In a small parts feeder, the belt turns round a free-running roller. Its axle stands still between two side plates whose inner faces are at z = 0 and z = 73. Each plate is 6 mm thick and has a slot for M5, 5.5 mm wide with 6 mm of travel, so that the axle can be shifted to tension the belt and then locked from outside.

The roller brings two 17 x 35 x 10 ball bearings, pressed into it at z = 3.5 to 13.5 and 59.5 to 69.5. The second one is pressed in only after the axle has been put in, so the axle may be thicker between them than their bores. Between them the roller's bore is 30 mm. The bearings' inner rings measure 22.8 mm outside. Let the roller float a few tenths endways, without ever reaching a plate. With the drive stalled, both strands of the belt together pull with about 240 N. We build 100 feeders a year.

The axle doubles as a spacer: it is exactly 73 mm long, and an M5 thread in each end, 12 mm deep, lets a screw clamp the side plate against it. A screw at 4 kN and friction of 0.15 holds 600 N at each end, against 120 N from the belt, so it stays where it is set in the slots.

The inner rings don't turn against the load, so they may slide on: the seats are 16.98 mm. Between them the axle is 21 mm across, from z = 13.65 to 59.35. That collar touches only the inner rings, and leaves 0.15 mm on each side, 0.3 mm of float in all. The roller keeps over 3 mm from the plates.

Bending is slight: 120 N × 8.5 mm over about 480 mm³ is 2 MPa. So 6061-T6 is ample, turned from bar and tapped from both ends.

The model, in CadQuery:

```python
"""Idler axle."""

import math
import cadquery as cq

FIT = 0.02
SIDE_GAP = 73
ROLLER_WIDTH = 66
AXLE_R = 8.5
ROLLER_BEARING_WIDTH = 10
END_PLAY = 0.3
AXLE_SHOULDER_R = 10.5
PITCH = {5: 0.8}
ROLLER_GAP = (SIDE_GAP - ROLLER_WIDTH) / 2


def end_thread(d, depth):
    r, core = d / 2, (d - PITCH[d]) / 2
    deep = depth + 3 * PITCH[d]
    tip = deep + core * math.tan(math.radians(20))
    return (
        cq.Workplane("XZ")
        .polyline([(0, 0), (r, 0), (r, depth), (core, depth), (core, deep), (0, tip)])
        .close()
        .revolve(360, (0, 0, 0), (0, 1, 0))
    )


def idler_axle():
    r, seat = AXLE_R - FIT / 2, ROLLER_GAP + ROLLER_BEARING_WIDTH + END_PLAY / 2
    shoulder = cq.Workplane("XY", origin=(0, 0, seat)).circle(AXLE_SHOULDER_R).extrude(SIDE_GAP - 2 * seat)
    thread = end_thread(5, 12)
    return (
        cq.Workplane("XY")
        .circle(r)
        .extrude(SIDE_GAP)
        .faces("<Z or >Z")
        .edges()
        .chamfer(0.6)
        .union(shoulder)
        .cut(thread)
        .cut(thread.mirror("XY", (0, 0, SIDE_GAP / 2)))
    )


result = idler_axle()
```
